A warehouse robot has a plastic flank panel outside each drive wheel. This part holds the panel's lower edge, and people lift the robot by it. Datum: the floor midway between the drive wheels; x forward, y left, z up. Left side shown.

- Chassis plate above: underside z = 128, outer edge y = 259, cut away for the wheel between x = ±110. Tapped M5 holes at x = ±134 and ±160, y = 245.
- Panel: upright, back face y = 283, lower edge z = 53. Two M4 screws enter squarely at x = ±212, z = 85, and need threads here.
- Wheel: radius 100 about x = 0, z = 100; the hub reaches y = 274.
- Room: x = ±235, nothing below the panel.
- Load: 370 N upward, by hand, anywhere along the lower edge.
- One piece must serve both flanks, turned half round.
- Dry indoor use; 200 a year.

The part has to pass outside the wheel and yet hang from a plate that ends inboard of it. One folded strip of 3 mm S235 does both, laser-cut and bent once.

The upright web lies against the panel at y = 283. Its inner face at 280 leaves 6 mm to the hub. It is 450 long and 42 high, from z = 58 to 100, so it stays 5 above the panel's edge. Fingers that lift bear on the panel's edge, but their tips can curl up behind it against the web's lower edge. Left square by the laser, that edge could cut them, so both its corners are rounded to 1 mm along the whole 450. The rounding runs on round the rail's ends and up the outer side of each hanger; it is milled on the flat blank, before the fold.

Over the wheel there is no plate to hang from, so two hangers, from x = 124 to 170 on each side, rise to the plate and fold inward under it. That leaves at least 24 mm to the tyre. Each is 46 wide, for two M5 screws with at least 8 mm from hole centre to edge.

A lift of 370 N in the middle bends the web, whose rounded section has a modulus of 870 mm3, over 248 mm: 370 x 248/4/870 = 26 MPa. Near the rail's end, one hanger takes 470 N and bends at the plate's edge, 22.5 mm inboard: 470 x 22.5/68.5 = 154 MPa. S235 yields at 235.

Holes of 5.4 mm take clinch nuts for the panel's screws. Everything is symmetrical about x = 0, so a half turn makes the other side.

The model, in CadQuery:

```python
"""Sill rail. Backs a flank's lower edge past the wheel, and hangs from the plate ahead of the tyre and behind it. The left one; turned half round it is the right one."""

import cadquery as cq

FRONT, REAR = 1, -1
FAR = 500
CLEAR = {3: 3.4, 4: 4.5, 5: 5.5, 6: 6.6, 8: 9, 10: 11}  # clearance holes, ISO 273 medium
FLANK_Y = 289
SKIN = 3  # wall of all covers
SILL_SCREW = (212, 85)  # x, z of the panel's screws
SHEET, BEND_R = 3, 3
CLINCH_HOLE = 5.4
PLATE_Z, PLATE_T = 128, 5
PLATE_TOP = PLATE_Z + PLATE_T
SILL_RAIL, SILL_RAIL_Z, SILL_HANGER, SILL_BOLT_XS = (450, 42), 58, (124, 170), (134, 160)
SIDE_BRACKET_Y, SIDE_BRACKET_FOOT, SIDE_BRACKET_BOLT_Y = 266, 29, 245
FINGER_R = 1  # on both corners of the lower edge, which fingertips reach when the robot is lifted

SILL_RAIL_HOLES = [(end * x, SIDE_BRACKET_BOLT_Y) for end in (FRONT, REAR) for x in SILL_BOLT_XS]

face = FLANK_Y - 2 * SKIN  # outer side of the upright sheet
edge = SIDE_BRACKET_Y - SIDE_BRACKET_FOOT
bend_y, bend_z = face - SHEET - BEND_R, PLATE_Z - SHEET - BEND_R
(length, height), (near, far) = SILL_RAIL, SILL_HANGER
half = [(length / 2, SILL_RAIL_Z), (length / 2, SILL_RAIL_Z + height), (far, SILL_RAIL_Z + height), (far, PLATE_TOP), (near, PLATE_TOP), (near, SILL_RAIL_Z + height)]

outline = (
    cq.Workplane("XZ")
    .polyline(half + [(-x, z) for x, z in half[::-1]])
    .close()
    .extrude(-FAR)
    .edges("|Y")
    .fillet(4)
)

part = (
    cq.Workplane("YZ", origin=(-length / 2, 0, 0))
    .moveTo(edge, PLATE_Z - SHEET)
    .lineTo(bend_y, PLATE_Z - SHEET)
    .tangentArcPoint((face - SHEET, bend_z), relative=False)
    .lineTo(face - SHEET, SILL_RAIL_Z)
    .lineTo(face, SILL_RAIL_Z)
    .lineTo(face, bend_z)
    .tangentArcPoint((bend_y, PLATE_Z), relative=False)
    .lineTo(edge, PLATE_Z)
    .close()
    .extrude(length)
    .intersect(outline)
)
part = part.edges("|X").edges("<Z").fillet(FINGER_R)  # runs on round the ends and up the hangers' outer sides

screw_holes = (
    cq.Workplane("XZ", origin=(0, FLANK_Y, 0))
    .pushPoints([(end * SILL_SCREW[0], SILL_SCREW[1]) for end in (FRONT, REAR)])
    .circle(CLINCH_HOLE / 2)
    .extrude(12)
)
bolt_holes = cq.Workplane("XY").pushPoints(SILL_RAIL_HOLES).circle(CLEAR[5] / 2).extrude(PLATE_Z)

result = part.cut(screw_holes).cut(bolt_holes)
```
